A wheel's roller turns on two needle bearings around a fixed 20 mm axle. Nuts on the axle's ends clamp the side plates against the bearings' inner rings. Something must pass that clamping force from one ring to the other, and so set the roller's end play.

Take the roller's middle as datum. The inner rings, 20 mm bore and 25 mm outside, end at ±93.5 mm. Beyond each ring a thrust washer, nominally 1 mm thick, lies against the side plate's seat at ±121 mm; it is picked to fill the room between the plates. Around the space between the rings turns the roller's core, with a 28 mm bore. The M12 nuts are tightened to 30 N m, which gives about 12.5 kN. End play should be 0.05 mm, although the pieces around it vary by more than that. The space is greased. Yearly need: 640.

Only compression acts here, so a plain tube does the job. It is S355 precision tube, 26 mm outside and 21 inside, nominally 187 mm long, faced and chamfered on a lathe.

The bore slides over the axle with 0.5 mm to spare on each side. Outside, 1 mm remains to the turning core. The ends are chamfered to 25 mm, so the face doesn't stand out past the bearing ring.

The end face is the weakest section. Inside its bore chamfer it has about 124 mm², so 12.5 kN gives 100 MPa, well below yield.

A fixed length couldn't hold 0.05 mm of end play over varying neighbours. Each spacer is therefore faced to suit its own roller, which a simple tube makes quick. The clamping force shortens the spacer by 0.06 mm and the two rings by 0.02 mm together, more than the whole end play. So the spacer is faced to leave 0.13 mm unclamped, and the 0.05 mm is checked with the nuts at 30 N m.

The part in CadQuery (millimetres):

```python
"""Roller spacer."""

import cadquery as cq

ROLLER_SEAT = 121
SPACER_D, SPACER_BORE, SPACER_FACE = 26, 21, 25
NEEDLE_RING = 26.5
THRUST_WASHER = 1


SPACER_HALF = ROLLER_SEAT - THRUST_WASHER - NEEDLE_RING
SPACER_END = [
    (SPACER_BORE / 2, SPACER_HALF - 0.3),
    (SPACER_BORE / 2 + 0.3, SPACER_HALF),
    (SPACER_FACE / 2, SPACER_HALF),
    (SPACER_D / 2, SPACER_HALF - (SPACER_D - SPACER_FACE) / 2),
]


def make_roller_spacer():
    """The axle's nuts, at 30 N m, clamp plates, inner rings and spacer solid. It is faced to suit its roller, for 0.05 of end play."""
    return (
        cq.Workplane("XZ")
        .polyline(SPACER_END + [(r, -z) for r, z in reversed(SPACER_END)])
        .close()
        .revolve(360, (0, 0, 0), (0, 1, 0))
    )


result = make_roller_spacer()
```
